This cover closes a small servo's case under the circuit board. The servo is screwed to the airframe by tabs higher up. Heights are from the servo's floor; y runs from the centre of the plan toward the lead.

- Joint with the case above: z 3.5, plan 12 x 23 mm.
- The board, 0.8 mm thick with its underside at z 2, must be supported from below. Its soldered pins reach down to z 1.5. Feet of the case above hold it down at z 2.8. They are 0.8 mm long, at y -1.8, 4.5 and 7.1 on both sides, and lie 4.4 to 5.15 mm from the middle.
- At y 5.8 the board has a 2 mm long notch in each side. Above each notch the case has a gap 1.77 mm long between two ribs, free for locating this cover.
- Four 1.2 mm screws at 9.2 x 20.2 mm clamp the case from below. Their heads are 2 mm wide and 0.8 mm high, bear at z 1 and may not stand out below the floor.
- A rubber neck, 5.5 x 2.9 mm, leaves the +y end centred on the joint. It must be gripped.
- 30,000 are needed each year.

The cover is a shallow tray, injection moulded in glass-filled nylon, with a floor and walls of about 0.8 mm. Nothing on it is undercut, so a plain two-part mould makes it.

Ledges at the corners and along the sides end at z 1.9. With the feet above at z 2.8, they trap the 0.8 mm board with 0.1 mm of play, so it needs no screws of its own.

Two keys, 1.7 mm long, rise through the board's notches and 1 mm past the joint into the gaps between the ribs. They locate the cover while the screws go in.

The screw heads lie in open corner notches. They seat at z 1 and end at z 0.2, inside the floor's plane, and solid posts above them carry the clamping force up to the joint.

Half of the lead's opening is cut in the end wall. The whole opening is 0.25 mm smaller than the rubber neck each way, so closing the joint grips it.

The part in CadQuery (millimetres):

```python
"""Bottom cover."""

import cadquery as cq

LENGTH = 23
WIDTH = 12
CORNER_R, EDGE_R = 0.5, 0.3
DRAFT = 0.5
WALL, INSIDE_R, FLOOR_R = 0.8, 0.4, 0.25
LOW_SEAM_Z = 3.5
LIP_PLAY = 0.05
OUTPUT_Y = 5.8
SCREW_SEAT_Z = 1
SCREW_GRID = (9.2, 20.2)
CLEAR_D = 1.3
POST_R = 1.5
NOTCH_R = 1.1
LEDGE_R = 1.9
BREAK = 0.1
POT_RIB_PITCH = 2.6
FOOT_X, FOOT_Y = 4.3, -1.8  # feet and ledges that trap the board
KEY_L, KEY_H = 1.7, 1
BOARD_Z = 2
BOARD_PLAY = 0.1
LEDGE_Z = BOARD_Z - BOARD_PLAY
WIRE_D = 1.3
NECK_W, NECK_H = 3 * WIRE_D + 2 * WALL, WIRE_D + 2 * WALL
NECK_SQUEEZE = 0.25  # the seam presses the neck's rubber onto the wires by 16 per cent


def level(z):
    return cq.Workplane("XY", origin=(0, 0, z))


def drafted(outline, from_z, to_z, angle=DRAFT):
    """An outline drawn up or down from one level to another, narrowing by the draft."""
    return level(from_z).placeSketch(outline).extrude(to_z - from_z, taper=angle)


def case_outline():
    return cq.Sketch().rect(WIDTH, LENGTH).vertices().fillet(CORNER_R).reset()


def corner_pieces(radius):
    """A square with one round corner about each case screw, open toward the case's corner."""
    return (
        cq.Sketch()
        .rarray(SCREW_GRID[0] + 2 * radius, SCREW_GRID[1] + 2 * radius, 2, 2)
        .rect(4 * radius, 4 * radius)
        .reset()
        .vertices()
        .fillet(radius)
        .reset()
    )


def room_outline(post_r):
    """The room inside the case's walls and between its four screw posts."""
    post_x = SCREW_GRID[0] / 2 - post_r + BREAK
    post_y = SCREW_GRID[1] / 2 - post_r + BREAK
    return (
        cq.Sketch()
        .rect(WIDTH - 2 * WALL, LENGTH - 2 * WALL)
        .rarray(SCREW_GRID[0] + 2 * post_r, SCREW_GRID[1] + 2 * post_r, 2, 2)
        .rect(4 * post_r, 4 * post_r, mode="s")
        .reset()
        .vertices(">X or <X or >Y or <Y")
        .fillet(INSIDE_R)
        .reset()
        .vertices(cq.selectors.BoxSelector((-post_x, -post_y, -1), (post_x, post_y, 1)))
        .fillet(post_r)
        .reset()
    )


def hollow(outline, from_z, to_z):
    """A drafted room with round inside corners, from its open side to its floor."""
    return drafted(outline, from_z, to_z).faces("<Z").edges().fillet(FLOOR_R)


def grommet_window():
    """The opening in the lower seam, which squeezes the grommet's neck."""
    return (
        cq.Workplane("XZ", origin=(0, LENGTH / 2, LOW_SEAM_Z))
        .slot2D(NECK_W - NECK_SQUEEZE, NECK_H - NECK_SQUEEZE)
        .extrude(WALL + 2 * BREAK, both=True)
    )


side_x = WIDTH / 2 - WALL
cover = drafted(case_outline(), LOW_SEAM_Z, 0).faces("<Z").edges().fillet(EDGE_R)
cover = cover.cut(hollow(room_outline(POST_R), LOW_SEAM_Z, WALL))

# ledges under the board
ledges = level(WALL).placeSketch(corner_pieces(LEDGE_R)).extrude(LEDGE_Z - WALL)
for y, length in ((FOOT_Y, WALL), (OUTPUT_Y, POT_RIB_PITCH + WALL)):
    ledges = ledges.union(
        level(WALL)
        .center(0, y)
        .rarray(FOOT_X + WIDTH / 2, 1, 2, 1)
        .rect(WIDTH / 2 - FOOT_X, length)
        .extrude(LEDGE_Z - WALL)
    )
ledges = ledges.intersect(level(WALL).rect(WIDTH - WALL, LENGTH - WALL).extrude(LEDGE_Z - WALL))
cover = cover.union(ledges)

# keys: they pass the board's notches and enter between the ribs above
for outer_x, top_z in ((side_x + BREAK, LOW_SEAM_Z), (side_x - LIP_PLAY, LOW_SEAM_Z + KEY_H)):
    cover = cover.union(
        level(LEDGE_Z)
        .center(0, OUTPUT_Y)
        .rarray(FOOT_X + outer_x, 1, 2, 1)
        .rect(outer_x - FOOT_X, KEY_L)
        .extrude(top_z - LEDGE_Z)
    )
cover = cover.faces(">Z").edges().chamfer(2 * BREAK)

# the screw heads lie in open corners
cover = cover.cut(level(0).placeSketch(corner_pieces(NOTCH_R)).extrude(SCREW_SEAT_Z))
cover = cover.cut(level(0).rarray(*SCREW_GRID, 2, 2).circle(CLEAR_D / 2).extrude(LOW_SEAM_Z))
cover = cover.cut(grommet_window())

result = cover
```
